The last gear of a toy robot's waist drive must also be half of its overload clutch. When an arm hits something, the gear has to slip on its spindle; when the motor starts the body, at up to 96 mN·m, it should hold.

Datum: the top of the clip that carries the gear, on the axis. The clip is steel, 11 mm across. The spindle is 6.4 mm thick here and steps out to 8 mm at 3.8 mm height. The driving pinion has 10 teeth, module 0.5, 20° pressure angle, profile shift +0.3; it spans heights -1.3 to 3.7, at a centre distance of 13.05 mm. The ratio is 4.2.

Above lies a clutch plate, its flat underside at height 4.1, pressed down with 24 N and free to lift 1 mm. It will mirror whatever face you choose between radii 4.1 and 7.6. The faces are greased. It turns both ways at 160 rpm; 100,000 a year.

A ratio of 4.2 on ten teeth means 42 teeth, which give a pitch radius of 10.5 mm. At 96 mN·m the tooth force is 9 N. Acetal suits it: it slides on the steel clip, on the spindle and on the greased plate. Moulding forms teeth and clutch face in one shot.

The clutch face has eight ramps, equal on both flanks because the body spins both ways. They are 0.6 mm high, between radii 5.4 and 7.2, at 28°. With friction near 0.1 they slip at 24 N x 6.3 mm x tan 34° = 102 mN·m, just above the motor. Steeper ramps would pass more of each blow to the teeth. The margin is thin and depends on the grease, so it needs testing.

The gear is 3.5 mm thick, which leaves 0.3 mm below the spindle's step, and its bore is 6.5 mm. A ring-shaped recess underneath, 1.6 mm deep, thins the web outside the clip's seat.

CAD program (build123d, mm):

```python
"""Waist gear. The top of the clip, from which heights are given, lies at z = -15.5."""

import functools
import math
from build123d import *

MODULE = 0.5
PRESSURE = 20
BACKLASH = 0.05
PINION_SHIFT = 0.3
WHEEL_SHIFT = -0.1
WAIST_TRAIN = ((10, 32), (10, 34), (10, 42))  # 160 rpm without load
GEAR_PLAY = 0.1
WAIST_LAST = (-15.5, -12)
JOURNAL_D = 6.4
DOGS, DOG_R, DOG_H, DOG_RAMP = 8, (5.4, 7.2), 0.6, 28


def sin(angle):
    return math.sin(math.radians(angle))


def cos(angle):
    return math.cos(math.radians(angle))


def tan(angle):
    return math.tan(math.radians(angle))


def polar(radius, angle):
    return radius * cos(angle), radius * sin(angle)


def tip_radius(teeth):
    return MODULE * (teeth / 2 + 1 + (PINION_SHIFT if teeth < 17 else WHEEL_SHIFT))


SIDES = (1, -1)  # the two sides of a block's middle


def facets(corners, side=0):
    """A convex block through its corners: on one side (1 or -1), or across the middle (0)."""
    with BuildPart() as block:
        ConvexPolyhedron([(s * x, y, z) for x, y, z in corners for s in ((side,) if side else SIDES)])
    return block.part.solid()


def turned(profile, axis=Axis.Z):
    """A profile of (radius, height) about z, or of (length, radius) about x."""
    with BuildPart() as body:
        with BuildSketch(Plane.XZ if axis == Axis.Z else Plane.XY):
            Polygon(*profile, align=None)
        revolve(axis=axis)
    return body.part


@functools.cache
def gear_outline(teeth):
    """Involute teeth, the first on the x axis."""
    shift, pitch, tip = PINION_SHIFT if teeth < 17 else WHEEL_SHIFT, MODULE * teeth / 2, tip_radius(teeth)
    base, root = pitch * cos(PRESSURE), tip - 2.25 * MODULE
    start = max(base, root)

    def flank(radius):
        rolled = math.acos(min(base / radius, 1))
        thick = MODULE * (math.pi / 2 + 2 * shift * tan(PRESSURE)) - BACKLASH
        return math.degrees(thick / (2 * pitch) + tan(PRESSURE) - math.radians(PRESSURE) - math.tan(rolled) + rolled)

    edges = []
    for k in range(teeth):
        middle, step = 360 * k / teeth, 360 / teeth
        rise, fall = ([polar(r, middle + way * flank(r)) for r in (start, (start + tip) / 2, tip)] for way in (-1, 1))
        gap = polar(root, middle + flank(root)), polar(root, middle + step - flank(root))
        edges += [Edge.make_three_point_arc(*rise), Edge.make_line(rise[2], fall[2]), Edge.make_three_point_arc(*fall[::-1]), Edge.make_line(*gap)]
        if base > root:
            edges += [Edge.make_line(fall[0], gap[0]), Edge.make_line(gap[1], polar(base, middle + step - flank(base)))]
    return Face(Wire(edges))


def toothed(teeth, z0, z1):
    return Solid.extrude(Pos(0, 0, z0) * gear_outline(teeth), (0, 0, z1 - z0))


def bore(d, z0, z1, lead=0.2):
    """A through bore with a lead-in at each end."""
    return turned([(0, z0), (d / 2 + lead, z0), (d / 2, z0 + lead), (d / 2, z1 - lead), (d / 2 + lead, z1), (0, z1)])


def dogs(z, way, clock):
    """The ramps of the face ratchet, standing up (1) or hanging down (-1) from z; each flank is radial at half its height."""
    flank, run = 90 / DOGS - 1, DOG_H / tan(DOG_RAMP)
    corners = [(r, side * (r * tan(flank) + shift), z + way * h) for r in DOG_R for shift, h in ((run / 2, 0), (-run / 2, DOG_H)) for side in SIDES]
    return [Rot(0, 0, clock + 360 * k / DOGS) * facets(corners, 1) for k in range(DOGS)]


low, top = WAIST_LAST
with BuildPart() as gear:
    add(toothed(WAIST_TRAIN[2][1], low, top))
    add(dogs(top, 1, 0))
    add(turned([(5.8, low), (5.9, low + 1.6), (8.2, low + 1.6), (8.3, low)]), mode=Mode.SUBTRACT)
    add(bore(JOURNAL_D + GEAR_PLAY, low, top), mode=Mode.SUBTRACT)

result = gear.part
```
